Two of these shafts raise a robot's deck, each turning half a turn through a chain sprocket and lifting with two cams; 400 are needed a year. Measured from the shaft's middle, the cams (bore 28, width 20, key 8 x 7 x 16) start at 140 mm on either side, 13 mm spacers follow, and 6205 bearings (25 x 52 x 15) start at 173; the sprocket (bore 32, key 10 x 8 x 56) has its chain at 74 mm on one shaft and at 50 on the other. Each cam bears up to 1.1 kN, the torque reaches 57 N m and the chain pulls with 1.4 kN, and both cams must rise together.

Bending by the chain governs: 1.4 kN at 50 mm off the middle, between bearings 361 mm apart, makes 117 N m. With the cams' 34 N m across it, the 32 mm section sees about 46 MPa at its keyway.

The diameter steps down outward, 32, 28, 25, so everything slides on from the ends. Each cam seat is 19.5 long, relief groove included, for a 20 mm cam; the spacer therefore bears on the cam and not on the step. One 56 mm keyway, centred 62 mm from the middle, serves both chain positions, so front and rear shafts are alike.

All keyways lie on one side, which keeps the cams in phase. A cam's short key presses its flank with about 64 MPa at every lift, and 42CrMo4 resists bruising there. The shaft is turned from bright bar, and all seats are ground in one holding so that they run true. No wheel can grind a sharp inner corner between a cam seat and its 32 mm shoulder, and the radius left there would hold the cam off its shoulder. Each of these two corners therefore has a relief groove, 1.5 mm wide and 0.3 mm deep, turned ahead of the grinding. A groove of 2 mm would run right to the end of the cam's keyway; this one leaves 0.5 mm between them. The 27.4 mm section in the groove bends at about 26 MPa, which is little for 42CrMo4 even at a sharp corner.

The part in FreeCAD (millimetres):

```python
"""Camshaft. Along z from the end farther from its sprocket, so its middle is at z = 190, with the keyways on +x."""

import FreeCAD as App
import Part
from FreeCAD import Vector

CAM_Y = 140
CAM_W = 20
SHAFT_D = 32
CAM_BORE = 28
JOURNAL_D = 25
BEARING_W = 15
CAM_KEY, SPROCKET_KEY, KEYWAY_Y = (8, 7, 16, 4), (10, 8, 56, 5), 62                   # DIN 6885: width, height, length, depth
STAND_Y = 173
RELIEF_W, RELIEF_DEPTH = 1.5, 0.3        # a groove at each cam's shoulder, where the grinding wheel runs out; it ends short of the keyway


def oblong(length, width, at):
    """A slot's face across x, with its length along z."""
    r, s = width / 2, (length - width) / 2
    a, b = at + Vector(0, -r, -s), at + Vector(0, -r, s)
    c, d = at + Vector(0, r, s), at + Vector(0, r, -s)
    return Part.Face(Part.Wire([
        Part.LineSegment(a, b).toShape(),
        Part.Arc(b, at + Vector(0, 0, length / 2), c).toShape(),
        Part.LineSegment(c, d).toShape(),
        Part.Arc(d, at + Vector(0, 0, -length / 2), a).toShape(),
    ]))


def half_section(outside, edge=0.5):
    """Points in the XZ plane round a turned piece, from its steps (diameter, length) upward, with its edges broken."""
    loop, z = [Vector(0, 0, 0)], 0
    for d, length in outside:
        loop += [Vector(d / 2, 0, z), Vector(d / 2, 0, z + length)]
        z += length
    loop.append(Vector(0, 0, z))
    points = []
    for a, b, c in zip([loop[-1], *loop], loop, [*loop[1:], loop[0]]):
        before, after = b - a, c - b
        if b.x and before.cross(after).y < 0 and min(before.Length, after.Length) > edge:
            points += [b - before * (edge / before.Length), b + after * (edge / after.Length)]
        else:
            points.append(b)
    return points


def turned(section):
    face = Part.Face(Part.makePolygon([*section, section[0]]))
    return face.revolve(Vector(0, 0, 0), Vector(0, 0, 1), 360)


JOURNAL_L = STAND_Y + BEARING_W + 2 - CAM_Y - CAM_W + 0.5
CAMSHAFT_END = [(JOURNAL_D + 0.01, JOURNAL_L), (CAM_BORE - 0.02, CAM_W - 0.5 - RELIEF_W), (CAM_BORE - 0.02 - 2 * RELIEF_DEPTH, RELIEF_W)]
CAMSHAFT_D = SHAFT_D - 0.04
CAMSHAFT_SECTION = half_section([*CAMSHAFT_END, (CAMSHAFT_D, 2 * CAM_Y), *CAMSHAFT_END[::-1]])
CAMSHAFT_HALF = CAM_Y + CAM_W - 0.5 + JOURNAL_L
KEYWAYS = [(-CAM_Y - CAM_W / 2, CAM_BORE, CAM_KEY), (CAM_Y + CAM_W / 2, CAM_BORE, CAM_KEY), (KEYWAY_Y, SHAFT_D, SPROCKET_KEY)]

shaft = turned(CAMSHAFT_SECTION)
for y, d, (width, _, length, depth) in KEYWAYS:
    keyway = oblong(length, width, Vector(d / 2 - depth, 0, CAMSHAFT_HALF + y))
    shaft = shaft.cut(keyway.extrude(Vector(depth + 1, 0, 0)))

result = shaft
Part.show(result)
```
